On the right of a drone's top plate, a small housing is needed for the control receiver and the button that arms the motors.

Datum: the plate's upper face at the middle of its right edge; x outward, y forward, mm.

- The plate has M3 clearance holes at (-4.7, ±15). The recess in its edge is 51 long.
- The computer's sockets begin 24 below the datum.
- Button: M7 bush, facing outward. It reaches 10 behind the panel's outer face and has a nut 9 across flats. A thumb presses it with up to 20 N.
- Receiver: 14 x 30 x 5, on 1 mm foam tape, long side along y. A wire aerial, 1.2 thick, leaves each end.
- Both leads arrive from under the plate.
- The receiver works at 2.4 GHz and must not be screened.
- Both parts must be replaceable.
- Number needed: 200 a year.

The receiver rules out metal, and 200 a year rule out a mould. Nylon powder printing in PA12 gives a closed shell with holes in three faces and no supports.

The pod is a box 18 mm deep and 42 mm long with 1.5 mm walls, open at the back. Through that opening the button's nut, the receiver and both leads go in, and can come out again once the pod is unbolted. It hangs 19 mm below the plate's face, 5 mm clear of the computer's sockets.

The receiver lies on the floor. The button sits above it, 5.5 mm below the plate's face, in a 7.6 mm hole; its nut clears the receiver by just under 1 mm. A 2.4 mm hole in each end wall lets an aerial out straight.

Two ears, 10 mm wide and 3.2 mm thick, lie on the plate and take the M3 bolts. They run on under the roof, so the thumb's push doesn't bend them at the shell's edge.

The part in build123d (millimetres):

```python
"""Side pod."""

from functools import cache
from build123d import *

CUT = Mode.SUBTRACT
M3_CLEAR = 3.4
PLAY = 0.3  # each side, where printed pieces fit
POD_X, POD_L, POD_W, POD_WALL = 46, 18, 42, 1.5
POD_DROP, POD_RISE = 19, (7.5, 2.5)  # below the top plate's upper face; above it at the rear and the front
POD_EAR_W, POD_EAR_T, POD_BOLTS = 10, 3.2, [(41, -15), (41, 15)]
BUTTON_Y, BUTTON_DROP, BUTTON_D = -6, 5.5, 7
RECEIVER, RECEIVER_TAPE, AERIAL_HOLE = (14, 30, 5), 1, 2.4
RECEIVER_X, AERIAL_DROP = RECEIVER[0] / 2 + 1, POD_DROP - POD_WALL - RECEIVER_TAPE - RECEIVER[2] / 2


def pod_face(inset):
    with BuildSketch(Plane.YZ) as face:
        w = POD_W / 2 - inset
        Polygon((-w, inset - POD_DROP), (w, inset - POD_DROP), (w, POD_RISE[1] - inset), (-w, POD_RISE[0] - inset), align=None)
        fillet(face.vertices(), 3.5 - inset)
    return face.sketch


@cache
def make_pod():
    """Origin: its open back, level with the top plate's upper face and 0.3 outside the plate's edge, so that the holes at x = -5 here meet the plate's at -4.7."""
    with BuildPart() as pod:
        extrude(pod_face(0), amount=POD_L, dir=(1, 0, 0))
        fillet(pod.faces().sort_by(Axis.X)[-1].edges(), 1.4)
        with BuildSketch(Plane.YZ):  # the ears run on under the roof
            add(Plane.YZ.to_local_coords(pod_face(POD_WALL)))
            with Locations(*[(y, POD_EAR_T / 2) for _, y in POD_BOLTS]):
                Rectangle(POD_EAR_W, POD_EAR_T, mode=CUT)
        extrude(amount=POD_L - POD_WALL, dir=(1, 0, 0), mode=CUT)
        for x, y in POD_BOLTS:
            with BuildSketch() as ear:
                with Locations((x - POD_X - 4.5, y)):
                    Rectangle(POD_X - x + 4.5, POD_EAR_W, align=(Align.MIN, Align.CENTER))
                fillet(ear.vertices().group_by(Axis.X)[0], 3.5)
            extrude(amount=POD_EAR_T)
            with Locations((x - POD_X, y, POD_EAR_T)):
                Hole(M3_CLEAR / 2, POD_EAR_T)
        with Locations((POD_L, BUTTON_Y, -BUTTON_DROP)):
            Cylinder(BUTTON_D / 2 + PLAY, 3 * POD_WALL, rotation=(0, 90, 0), mode=CUT)
        with Locations((RECEIVER_X, 0, -AERIAL_DROP)):  # the receiver's aerials leave at both ends
            Cylinder(AERIAL_HOLE / 2, POD_W + 1, rotation=(90, 0, 0), mode=CUT)
    return pod.part


result = make_pod()
```
